A robot arm stands on a round steel pedestal, and this piece joins the pedestal's shell to the four pads under the robot's feet. The shell is a tube of 940 mm outside and 920 mm inside diameter, and stands below. The pads stand on top, centred 392 mm from the axis at 45°, 135°, 225° and 315°; each measures 100 mm radially, 190 mm across and 40 mm in height, and has the bolt threads in itself. When the arm stops hard at full reach, a pad pushes or pulls with 35 kN. The whole robot has to stay within a crane's limit, so weight matters. We build 600 a year.

The load comes down at the pads and leaves at the shell, so a flat ring is enough. It is cut from 20 mm S235 plate, which welds readily to shell and pads.

Its outside diameter is 930 mm. That ends halfway across the shell's 10 mm wall and leaves a 5 mm ledge for the fillet weld. The pads' outer corners lie at √(442² + 95²) = 452 mm, 13 mm inside the rim, so their welds have room too.

At a pad's outer edge, 23 mm from the middle of the shell's wall, the plate bends by 35,000 × 23 / (190 × 20² / 6) = 64 MPa, well below the 225 MPa yield of plate this thick.

Nothing rests on the middle. A 560 mm bore takes out 39 kg and leaves 68 kg, with 62 mm of plate inside the pads. The pads hold the threads, so the ring needs no other holes.

The part in CadQuery (millimetres):

```python
"""Pedestal top."""

import cadquery as cq

SHELL_D, SHELL_T, TOP_T, TOP_BORE = 940, 10, 20, 560

result = (
    cq.Workplane("XY")
    .circle((SHELL_D - SHELL_T) / 2)
    .circle(TOP_BORE / 2)
    .extrude(TOP_T)
)
```
